This plug shuts the chamber of a release valve, where oil stands at up to 700 bar, and gives the valve ball's spring its foot. Taking the flat step inside the hole as datum, a ground 7.5 mm bore runs 7 mm inward, with a lead-in for a seal, and the spring, 3.8 mm in outside diameter, must stand 6.5 mm inward; outward, the hole is threaded M12 x 1 from 1.6 mm to its mouth, and the plug may reach 9.5 mm outward at most. It is fitted once and seldom removed, and 2,000 are needed a year.

The oil pushes on the 7.5 mm bore with 3.1 kN, which the M12 x 1 thread carries over 5.8 mm. The plug is 42CrMo4, turned from bar and blackened.

A 7.45 mm spigot reaches 6.5 mm inward. A shoulder of 10.7 mm behind it lands on the hole's step, so the spring's length does not depend on how hard the plug is tightened.

The seal sits on the spigot in a groove with a 5.1 mm root, 3 mm wide. It holds a 1.5 mm O-ring and a 1 mm back-up ring on the outer side, which keeps the O-ring from being pressed into the gap. Sealing on the small bore rather than at the thread keeps the thrust low.

The outer end lies 9 mm from the step, 0.5 mm inside the limit. A 6 mm hexagon socket, 4 mm deep, drives it.

The part in CadQuery (millimetres):

```python
"""Release plug. Z points outward from the spigot's inner end, so the hole's step lies at z = 6.5."""

import math
import cadquery as cq

DRILL_POINT = 118
FIT = 0.05  # running clearance, taken off the shaft
PILOT = 0.1
PLUG_M = 12
PLUG_L = 15.5
PLUG_SPIGOT_L = 6.5
PLUG_NOSE_D = 10.7
PLUG_NOSE_L = 3.2
PLUG_GROOVE_AT = 1.2
PLUG_KEY = (6, 4)
PLUNGER_D = 7.5
PLUNGER_GROOVE = (5.1, 3, 3)
PLUG_GROOVE = (PLUNGER_GROOVE[0], PLUG_GROOVE_AT, PLUNGER_GROOVE[2])


def point(d):
    """Height of a drill's cone over the diameter d."""
    return d / 2 / math.tan(math.radians(DRILL_POINT / 2))


def turned(*corners):
    """A solid about Z from the corners (diameter, z) of its half section."""
    return (
        cq.Workplane("XZ")
        .polyline([(d / 2, z) for d, z in corners])
        .close()
        .revolve(360, (0, 0, 0), (0, 1, 0))
    )


def groove(root, start, width, outside=100):
    return cq.Workplane("XY", origin=(0, 0, start)).circle(outside / 2).circle(root / 2).extrude(width)


def key_socket(mouth, af, depth):
    """A broached hexagon socket with its pilot hole, going down from z = mouth."""
    pilot_d, pilot_end = af + PILOT, mouth - depth - 1
    pilot = turned((0, mouth + 1), (pilot_d, mouth + 1), (pilot_d, pilot_end), (0, pilot_end - point(pilot_d)))
    return (
        cq.Workplane("XY", origin=(0, 0, mouth))
        .polygon(6, af / math.cos(math.radians(30)))
        .extrude(-depth)
        .union(pilot)
    )


spigot, thread_at = PLUNGER_D - FIT, PLUG_SPIGOT_L + PLUG_NOSE_L
plug = turned(
    (0, 0),
    (spigot, 0),
    (spigot, PLUG_SPIGOT_L),
    (PLUG_NOSE_D, PLUG_SPIGOT_L),
    (PLUG_NOSE_D, thread_at - 0.65),
    (PLUG_M, thread_at),
    (PLUG_M, PLUG_L),
    (0, PLUG_L),
)
plug = plug.faces(">Z").edges().chamfer(0.65)
plug = plug.faces("<Z").edges().chamfer(0.3)
plug = plug.cut(groove(*PLUG_GROOVE)).cut(key_socket(PLUG_L, *PLUG_KEY))

result = plug
```
